This piece joins a bellows suction cup to a robot's G3/8 port (flat spot face, ISO 1179-1), seals there with a 16 × 2 mm O-ring, passes air through at least a 5 mm bore, and may weigh 15 g. Measured down from the port face, the top of a soft bellows lies at 6.2 mm; it ends in an inward bead 1.8 mm thick with a 22.6 mm bore and a funnel mouth of 24.6 mm, which is pushed on by hand, must seal even when the shutting folds press it upwards, and pulls with up to 61 N, while the top fold, 21.4 mm inside, rises against the piece from below. It is tightened to 3 N m with a thin spanner, should accept an optional 13 mm mesh screen, and is needed 20,000 times a year by a shop that can't turn face grooves.

The mass limit points to aluminium: 6061-T6 gives about 12 g, where brass would give 39. It is turned from both ends and anodised black.

With no face grooving, an end mill cuts the O-ring's gland. The cutter must pass the 16.6 mm thread, so the gland starts at 16.8 mm. It is 1.45 mm deep, which squeezes the 2 mm cord by 27 per cent before the shoulder meets metal.

The bead sits in a groove 2.15 mm wide and 23.6 mm across, which stretches it by 4 per cent so that it seals on the floor. The flange below is 24.8 mm, 0.6 mm proud, and carries the pull. Its cone narrows to 23.6 mm and so enters the 24.6 mm funnel. A bead pressed upwards seals on the flat seat. The groove also stretches the funnel's mouth, from 24.6 to about 25.5 mm, so a 25.6 mm seat, kept inside the spanner flats at 26 mm, would meet the bellows in a ring only about 0.05 mm wide. The flats therefore stop 1 mm above the seat, which leaves the thin spanner about 5 mm, and the seat runs flat out to 27.4 mm, which gives the bellows' 28 mm top face an uncut ring over 0.9 mm wide.

The lower end is dished 1.3 mm deep for the top fold. The bore is 11 mm, with a 13 mm seat for the screen.

CAD program (CadQuery, mm):

```python
"""Fitting 41, for the suction cup with a 41 mm lip. The tables also hold the sizes for a cup with a 34 mm lip."""

from math import radians, tan
import cadquery as cq

THREAD_D = 16.6
THREAD_ROOT_D = 14.95
THREAD_PITCH = 25.4 / 19
THREAD_ANGLE = 55
THREAD_ROOT_FLAT = 0.25
THREAD_LENGTH = 10  # above the shoulder
THREAD_CHAMFER = 0.9
THREAD_TURNS, THREAD_STOP = 8, 1.2  # the helix runs out in the relief, this far above the shoulder
RELIEF_D, RELIEF_WIDTH, RELIEF_R = 14.9, 2, 0.4
BORE_D, BORE_CHAMFER = 11, 0.4
GLAND_D, GLAND_WIDTH, GLAND_DEPTH = 16.8, 2.6, 1.45
BODY_D = {41: 28, 34: 27.5}
BODY_HEIGHT = {41: 6.2, 34: 5.5}
SHOULDER_D, SHOULDER_DROP = 25, 0.9
ACROSS_FLATS = {41: 26, 34: 24}  # the whole cup screws home by hand; a thin spanner nips it up to 3 N m
FLATS_STOP = {41: 1, 34: 0}  # above the seat: the large bellows seals further out than the flats
SEAT_D = {41: 27.4, 34: 26.9}  # well outside the funnel's mouth, which the groove stretches to 25.5 on the large cup
SEAT_CHAMFER = {41: 0.6, 34: 0.3}  # its height at the body's rim
GROOVE_D = {41: 23.6, 34: 18.8}
GROOVE_WIDTH = 2.15
SPIGOT_D = {41: 24.8, 34: 20}
SPIGOT_END_D = {41: 23.6, 34: 18.8}  # enters the funnel of the bellows' bead, whose mouth is 24.6 or 20.3
SPIGOT_HEIGHT = {41: 3.2, 34: 3.1}
SPIGOT_LAND, SPIGOT_R = 0.2, 0.1
DISH_LAND, DISH_DEPTH = 0.4, 1.3  # the top fold closes into the dished end
SCREEN_SEAT_D, SCREEN_SEAT_DEPTH = 13, 1.2  # takes an optional mesh screen


def slope(angle):
    return tan(radians(angle))


def thread_turn():
    """One right-hand turn of the thread's groove, rising from z = 0."""
    root, out, flat = THREAD_ROOT_D / 2, THREAD_D / 2 + THREAD_ROOT_FLAT / 2, THREAD_ROOT_FLAT / 2
    mouth = flat + (out - root) * slope(THREAD_ANGLE / 2)
    path = cq.Wire.makeHelix(THREAD_PITCH, THREAD_PITCH, root)
    return (
        cq.Workplane("XZ")
        .polyline([(root, -flat), (out, -mouth), (out, mouth), (root, flat)])
        .close()
        .sweep(path, isFrenet=True)
    )


cup = 41

body, groove, spigot, crest, bore = BODY_D[cup] / 2, GROOVE_D[cup] / 2, SPIGOT_D[cup] / 2, THREAD_D / 2, BORE_D / 2
under, tip, seat = -BODY_HEIGHT[cup], SPIGOT_END_D[cup] / 2, SCREEN_SEAT_D / 2
end, dish = under - SPIGOT_HEIGHT[cup], tip - DISH_LAND
dish_floor = end + DISH_DEPTH
groove_turn = thread_turn()

# Threaded stub, body and grooved spigot with its cone
part = (
    cq.Workplane("XZ")
    .moveTo(0, THREAD_LENGTH)
    .lineTo(crest - THREAD_CHAMFER, THREAD_LENGTH)
    .lineTo(crest, THREAD_LENGTH - THREAD_CHAMFER)
    .lineTo(crest, RELIEF_WIDTH + crest - RELIEF_D / 2)
    .lineTo(RELIEF_D / 2, RELIEF_WIDTH)
    .lineTo(RELIEF_D / 2, RELIEF_R)
    .tangentArcPoint((RELIEF_R, -RELIEF_R))
    .lineTo(SHOULDER_D / 2, 0)
    .lineTo(body, -SHOULDER_DROP)
    .lineTo(body, under + SEAT_CHAMFER[cup])
    .lineTo(SEAT_D[cup] / 2, under)
    .lineTo(groove, under)
    .lineTo(groove, under - GROOVE_WIDTH)
    .lineTo(spigot - SPIGOT_R, under - GROOVE_WIDTH)
    .tangentArcPoint((SPIGOT_R, -SPIGOT_R))
    .lineTo(spigot, under - GROOVE_WIDTH - SPIGOT_LAND)
    .lineTo(tip, end)
    .lineTo(0, end)
    .close()
    .revolve(360, (0, 0), (0, 1))
)

# Thread
for k in range(THREAD_TURNS):
    part = part.cut(groove_turn.translate((0, 0, THREAD_STOP + k * THREAD_PITCH)))

# Gland for the O-ring
gland = cq.Workplane("XY").circle(GLAND_D / 2 + GLAND_WIDTH).circle(GLAND_D / 2).extrude(-GLAND_DEPTH)
part = part.cut(gland)

# Air way, with the seat for a screen and the dished end
air_way = (
    cq.Workplane("XZ")
    .polyline([
        (0, THREAD_LENGTH), (bore + BORE_CHAMFER, THREAD_LENGTH), (bore, THREAD_LENGTH - BORE_CHAMFER),
        (bore, dish_floor + SCREEN_SEAT_DEPTH), (seat, dish_floor + SCREEN_SEAT_DEPTH), (seat, dish_floor),
        (dish - DISH_DEPTH, dish_floor), (dish, end), (0, end),
    ])
    .close()
    .revolve(360, (0, 0), (0, 1))
)
part = part.cut(air_way)

# Two spanner flats
flats = (
    cq.Workplane("XY")
    .rarray(ACROSS_FLATS[cup] + body, 1, 2, 1)
    .rect(body, BODY_D[cup])
    .extrude(-(BODY_HEIGHT[cup] - FLATS_STOP[cup]))
)
result = part.cut(flats)
```
